A pipette's volume dial should click every 18° and stay where it is set, yet turn with no more than 40 N mm in room air. Design the spring that does it.

Heights run from z 0 on the dial's axis. The dial's wheel is 12.6 mm across, from z -0.3 to 4.7, with 20 notches 0.4 mm deep and of 0.8 mm radius. Below it the dial reaches a radius of 8.8 mm and carries numerals, which must not be touched.

At x 11.2 stands a 2 mm axle whose loose end, at z 3.3, needs steadying and capping. Pinions on it end at z -5.9 and must be kept down.

The handle gives a cross wall at x 10.8 to 12.0 with its foot at z 5.15, and two rails from x 14.5 outwards, beyond 4.4 mm either side of centre. The chamber is 19 mm wide at the dial's axis, but narrows to 14.4 mm at x 14.2. 100,000 a year.

Two leaves press on the wheel from opposite sides, so their forces cancel on the dial. PA6 gives them toughness for many clicks, and one moulding makes leaves, crossbar and axle cap together.

Each leaf is 5 mm tall and 11.2 mm long to its nub, tapering from 1.8 to about 1 mm. The taper bends like an even leaf 1.59 mm thick. At 1.1 GPa for moist PA6, the rate is 3 x 1100 x 1.675/11.2³ = 3.93 N/mm. A preload of 0.3 mm gives 1.2 N in a notch, and the 0.4 mm climb gives 2.75 N on a crest. The torque is to be tested; dry from the mould, the leaves are stiffer.

The 3 mm crossbar lies under the cross wall. Its lip, 2.1 mm thick and 2 mm high, stands between wall and rails and passes the torque to the handle. A 3.8 mm boss with a blind hole caps the axle, holds the pinions down and clears the numerals by 0.5 mm.

The model, in CadQuery:

```python
"""Click spring."""

from math import radians, tan
import cadquery as cq

DRAFT = 0.5  # degrees, on the boss and its hole
SLOPE = tan(radians(DRAFT))
PLAY = 0.2
END_PLAY = 0.3
TIP_L = 75
TIP_SEAT = 9
CONE_L = 109
CONE_THREAD_L = 8
RAIL_X = 14.2
END_CHAMFER = 0.6
RING_H = 7.4
UNITS_H = 12
MODULE = 0.8
RING_TEETH = 20
PINION_TEETH = 8
TOOTH_H = 1.4
TOOTH_GAP = 0.4
AXLE_X = MODULE * (RING_TEETH + PINION_TEETH) / 2
AXLE_D, AXLE_L, AXLE_SEAT, POST_D = 2, 32, 8, 4.4
CLICK_R = 6.3
CLICK_H = 5
CLICK_DEPTH = 0.4
NUB_R = 0.8
LEAF_ROOT, LEAF_HEEL, LEAF_T, LEAF_TIP_T, LEAF_PRELOAD = 11.2, 5, 2, 1, 0.3
LIP_T, LIP_H, CLICK_BOSS_D = 2.1, 2, 3.8  # the click spring's lip, and its boss, clear of the numerals
DECK_H = 23.5
Z_CONE = TIP_L - TIP_SEAT
Z_FRAME = Z_CONE + CONE_L - CONE_THREAD_L
Z_RINGS = Z_FRAME + DECK_H
Z_UNITS = Z_RINGS + 2 * RING_H
Z_PINION = Z_RINGS + RING_H - TOOTH_H + TOOTH_GAP
Z_CLICK = Z_UNITS + UNITS_H + END_PLAY


def revolved(*points):
    """A round body about Z from its (radius, height) corners."""
    return cq.Workplane("XZ").polyline(points).close().revolve(360, (0, 0), (0, 1))


def pin(d, wide, narrow, x=0):
    """A drafted peg or cored hole, d across at height wide."""
    return revolved(
        (0, wide), (d / 2, wide), (d / 2 - SLOPE * abs(narrow - wide), narrow), (0, narrow)
    ).translate((x, 0, 0))


tip, foot = CLICK_R + 0.4, Z_PINION + 2 * RING_H + END_PLAY / 2 - Z_CLICK

# two tapered leaves on a crossbar, which lies between the handle's walls and steadies the axle
leaf = (
    cq.Workplane("XY")
    .polyline([(-1, tip), (RAIL_X, LEAF_HEEL), (RAIL_X, LEAF_HEEL + LEAF_T), (-1, tip + LEAF_TIP_T)])
    .close()
    .extrude(CLICK_H)
    .moveTo(0, CLICK_R - CLICK_DEPTH + NUB_R - LEAF_PRELOAD)
    .circle(NUB_R)
    .extrude(CLICK_H)
)
crossbar = (
    cq.Workplane("XY")
    .center((LEAF_ROOT + RAIL_X) / 2, 0)
    .rect(RAIL_X - LEAF_ROOT, 2 * CLICK_R)
    .extrude(CLICK_H)
)
spring = (
    crossbar.union(leaf)
    .union(leaf.mirror("XZ"))
    .edges("|Z")
    .edges(cq.selectors.BoxSelector((LEAF_ROOT - 0.1, -CLICK_R, 0), (LEAF_ROOT + 0.1, CLICK_R, CLICK_H)))
    .fillet(1)
)
post = cq.Workplane("XY").center(AXLE_X, 0).circle(POST_D / 2).extrude(CLICK_H)

# a lip between the handle's cross wall and rails takes the clicks' torque
lip = (
    cq.Workplane("XY", origin=(RAIL_X - LIP_T / 2, 0, CLICK_H))
    .rect(LIP_T, 2 * CLICK_R)
    .extrude(LIP_H)
    .edges(">Z and <X")
    .chamfer(END_CHAMFER)
)

result = (
    spring.union(post)
    .union(lip)
    .union(pin(CLICK_BOSS_D, 0, foot, AXLE_X))
    .cut(pin(AXLE_D + PLAY, foot, Z_PINION - AXLE_SEAT + AXLE_L - Z_CLICK, AXLE_X))
)
```
